Two free-swinging blades do the cutting on our slope mower, one at each end of a bar that turns clockwise seen from above at 2,240 rpm. That makes 600 a year, plus spares.

Datum: spindle axis and the plane of the cut. The outermost point of the blade runs at 400 mm radius. It pivots 240 mm out on a hardened bush, whose stem is 22 mm across and 4.5 mm long between a 36 mm flange below, at height 16 mm, and the bar's underside, at 20.5 mm. The bolt head under the flange reaches down to 4.5 mm and must never touch the ground first.

The blade has to swing back from a stone, pass under the bar, and throw the cut grass up and out. It meets sand, stones and wet grass all day.

The pivot is 16 mm above the cut, so the blade is cranked: a flat root on the bush, a 35 degree slope, and a flat tip in the cutting plane.

The crank sets the material. The tip beyond it, about 0.25 kg at 351 mm, pulls 4.8 kN and tries to straighten the 16 mm offset. That is 77 N m on a section 60 × 4 mm, about 480 MPa. Mild steel would unbend, so I use 42CrMo4, hardened and tempered after bending. Hardness also keeps the edge in sand.

At 4 mm thick it has 0.5 mm of play on the bush, and the 22.4 mm eye lets it swing freely. The leading edge is 78 mm long, ground at 30 degrees from above to a 0.4 mm land. Behind it a wing folds up 30 degrees to lift the grass; its top, near 19 mm, still passes under the bar. The blank is laser-cut.

The part in FreeCAD (millimetres):

```python
"""Blade. Along +x from the spindle, turning clockwise: the edge leads at -y, the lift wing trails, the root lies higher."""

from math import cos, radians, sin, sqrt, tan
import FreeCAD as App
import Part
from FreeCAD import Vector

SIDES = (-1, 1)  # right, left
CUT_WIDTH = 800
BLADE_T = 4
BLADE_W = 60
BLADE_PIVOT = 240
BLADE_RISE, BLADE_KNEE, BLADE_SLOPE = 16, 275, 35  # each blade is cranked, so that all bolt heads run 4 or more above its edge
BLADE_EDGE, BLADE_BEVEL, WING, WING_ANGLE = 78, 30, (74, 30), 30
BLADE_EYE = 22.4
XZ = App.Rotation(Vector(1, 0, 0), 90)  # x stays, y turns to z
YZ = App.Rotation(Vector(1, 1, 1), 120)  # x turns to y, y to z


def polar(length, angle):
    return Vector(length * cos(radians(angle)), length * sin(radians(angle)), 0)


def left_of(way):
    return Vector(-way.y, way.x, 0)


def shifted(points, by):
    """The polyline moved to its left."""
    normals = [left_of((b - a).normalize()) for a, b in zip(points, points[1:])]
    corners = [normals[0], *((a + b) * (1 / (1 + a.dot(b))) for a, b in zip(normals, normals[1:])), normals[-1]]
    return [p + corner * by for p, corner in zip(points, corners)]


def rounded(points, radii):
    """The face inside a closed polyline, each corner with its own radius (0: sharp)."""
    arcs, starts, ends = [], [], []
    for k, (p, r) in enumerate(zip(points, radii)):
        if not r:
            arcs.append(None)
            starts.append(p)
            ends.append(p)
            continue
        back = (points[k - 1] - p).normalize()
        ahead = (points[(k + 1) % len(points)] - p).normalize()
        angle = back.getAngle(ahead) / 2
        start, end = p + back * (r / tan(angle)), p + ahead * (r / tan(angle))
        crown = p + (back + ahead).normalize() * (r / sin(angle) - r)
        arcs.append(Part.Arc(start, crown, end).toShape())
        starts.append(start)
        ends.append(end)
    edges = []
    for k, arc in enumerate(arcs):
        if arc:
            edges.append(arc)
        edges.append(Part.makeLine(ends[k], starts[(k + 1) % len(points)]))
    return Part.Face(Part.Wire(edges))


def folded(points, thickness, radius):
    """The section of a sheet that is folded along this middle line."""
    sides = {side: shifted(points, side * thickness / 2) for side in SIDES}
    turns = [1 if (b - a).cross(c - b).z > 0 else -1 for a, b, c in zip(points, points[1:], points[2:])]
    radii = {side: [0, *(radius if side == turn else radius + thickness for turn in turns), 0] for side in SIDES}
    return rounded(sides[-1] + sides[1][::-1], radii[-1] + radii[1][::-1])


BLADE_TIP = round(sqrt((CUT_WIDTH / 2) ** 2 - (BLADE_W / 2 + 10) ** 2))
BLADE_LEAD, BLADE_LAND = BLADE_W / 2 + 10, 0.4

fold, edge, half, middle = BLADE_W / 2 - 8, BLADE_TIP - BLADE_EDGE, BLADE_W / 2, BLADE_T / 2
foot = BLADE_KNEE + BLADE_RISE / tan(radians(BLADE_SLOPE))

section = folded([Vector(BLADE_PIVOT - BLADE_W, BLADE_RISE + middle, 0), Vector(BLADE_KNEE, BLADE_RISE + middle, 0),
                  Vector(foot, middle, 0), Vector(BLADE_TIP, middle, 0)], BLADE_T, 8)
section.Placement = App.Placement(Vector(0, BLADE_W, 0), XZ)
blade = section.extrude(Vector(0, -2 * BLADE_W, 0))

outline = Part.makePolygon([Vector(x, y, 0) for x, y in (
    (BLADE_PIVOT, -half), (edge - 10, -half), (edge, -BLADE_LEAD), (BLADE_TIP, -BLADE_LEAD), (BLADE_TIP, fold - 10), (edge, fold - 10),
    (edge - 10, half), (BLADE_PIVOT, half))])
root = Part.Arc(Vector(BLADE_PIVOT, half, 0), Vector(BLADE_PIVOT - half, 0, 0), Vector(BLADE_PIVOT, -half, 0)).toShape()
plan = Part.Face(Part.Wire(outline.Edges + [root])).extrude(Vector(0, 0, BLADE_RISE + BLADE_T))
eye = Part.makeCylinder(BLADE_EYE / 2, BLADE_RISE + BLADE_T + 2, Vector(BLADE_PIVOT, 0, -1))
blade = blade.common(plan).cut(eye)

wing = folded([Vector(0, middle, 0), Vector(fold, middle, 0), Vector(fold, middle, 0) + polar(WING[1], WING_ANGLE)], BLADE_T, 8)
wing.Placement = App.Placement(Vector(BLADE_TIP - WING[0], 0, 0), YZ)
blade = blade.fuse(wing.extrude(Vector(WING[0] - 2, 0, 0))).removeSplitter()

land = Vector(-BLADE_LEAD, BLADE_LAND, 0)
bevel = Part.Face(Part.makePolygon([land, land + polar(9, BLADE_BEVEL), Vector(-BLADE_LEAD, BLADE_T + 1, 0), land]))
bevel.Placement = App.Placement(Vector(edge - 10, 0, 0), YZ)
blade = blade.cut(bevel.extrude(Vector(BLADE_TIP, 0, 0))).removeSplitter()

result = blade
Part.show(result)
```
